The face of a laboratory instrument's console needs a skin that seals six membrane keys against acid drops and wiping, yet lets a finger feel and work them. It lies in a recess 0.5 mm deep. From the display's middle, the recess has corners at (±85.5, 30) and (±79.5, -39.5), and arched edges through (0, 39) and (0, -53.5). A separate clear window of 83.8 x 62.8 mm sits in the middle. Four keys lie at 19 mm pitch along y = -40.5, with domes of 14 x 8.5 mm; two round ones, with 12 mm domes, are at (61, 14) and (61, -16). All domes rise 0.8 above the recess's floor, and slots for the keys' tails open under or beside them. 500 a year.

Cut-outs round the keys would let acid into the tail slots, so the film runs unbroken over all six. It must bend under a finger: I choose polyester, 0.3 mm thick, with an adhesive back. It then lies 0.2 below the recess's rim, where its edge is protected.

A flat film would press on the domes all the time. I emboss it by 0.8 mm over each key, warm, on a simple plate. The raised fields are 17 x 11.5 mm and 15 mm round at their foot, 1.5 mm larger than the domes on every side, with flanks of 45° and small radii so that the film does not crease.

Window and outline are routed after embossing. The window's opening is 84.2 x 63.2 mm, 0.2 clear on each side, and the outline keeps 0.5 from the recess. Between the window and the four keys 3.1 mm of film remain.

The model, in build123d:

```python
"""Overlay."""

import math
from build123d import *

GAP = 0.2  # between the film and the clear window, on each side
CONSOLE_X = 103
OVERLAY_T = 0.3
FILM_TOP, FILM_TOP_CORNER, FILM_LOW_CORNER, FILM_LOW = 38.5, (85, 29.5), (79, -39), -53
WINDOW_W = 84
WINDOW_H = 63
KEY_W, KEY_H, KEY_PITCH, KEY_V, KEY_RISE = 17, 11.5, 19, -40.5, 0.8
ROUND_KEY_D, ROUND_KEYS = 15, [(61, 14), (61, -16)]
EMBOSS_RUN, EMBOSS_R, EMBOSS_CORNER = 0.8, 0.3, 2  # the overlay runs unbroken over all six keys, and is embossed there
TOP = (Align.CENTER, Align.CENTER, Align.MAX)
UP = (0, 0, 1)


def film_outline(grow=0):
    (tx, tv), (lx, lv) = FILM_TOP_CORNER, FILM_LOW_CORNER
    with BuildSketch() as film:
        with BuildLine():
            ThreePointArc((tx + grow, tv + grow), (0, FILM_TOP + grow), (-tx - grow, tv + grow))
            Line((-tx - grow, tv + grow), (-lx - grow, lv - grow))
            ThreePointArc((-lx - grow, lv - grow), (0, FILM_LOW - grow), (lx + grow, lv - grow))
            Line((lx + grow, lv - grow), (tx + grow, tv + grow))
        make_face()
        fillet(film.vertices(), 4 + grow)
    return film.sketch.face()


def embossed(top):
    """A slab whose upper face is the overlay's underside, or with top its upper side."""
    slope, z, reach = math.atan2(KEY_RISE, EMBOSS_RUN), OVERLAY_T * top, 2 * CONSOLE_X
    less = 0 if top else OVERLAY_T * math.tan(slope / 2)
    with BuildPart() as slab:
        with Locations((0, 0, z)):
            Box(reach, reach, 10, align=TOP)
        with BuildSketch(Plane.XY.offset(z)):
            with Locations((0, KEY_V)), GridLocations(KEY_PITCH, 1, 4, 1):
                RectangleRounded(KEY_W - 2 * less, KEY_H - 2 * less, EMBOSS_CORNER - less)
            with Locations(*ROUND_KEYS):
                Circle(ROUND_KEY_D / 2 - less)
        extrude(amount=KEY_RISE, taper=90 - math.degrees(slope))
        for level, radius in ((z + KEY_RISE, EMBOSS_R + z), (z, EMBOSS_R + OVERLAY_T - z)):
            fillet([e for e in slab.edges().filter_by_position(Axis.Z, level - 0.001, level + 0.001) if e.length < reach / 2], radius)
    return slab.part


def make_overlay_blank():
    with BuildPart() as blank:
        with BuildSketch():
            add(film_outline())
            RectangleRounded(WINDOW_W + GAP, WINDOW_H + GAP, 1, mode=Mode.SUBTRACT)
        extrude(amount=OVERLAY_T)
    return blank.part


with BuildPart() as overlay:
    extrude(make_overlay_blank().faces().sort_by(Axis.Z)[0], amount=2 * (OVERLAY_T + KEY_RISE), dir=UP)
    add(embossed(True), mode=Mode.INTERSECT)
    add(embossed(False), mode=Mode.SUBTRACT)

result = overlay.part
```
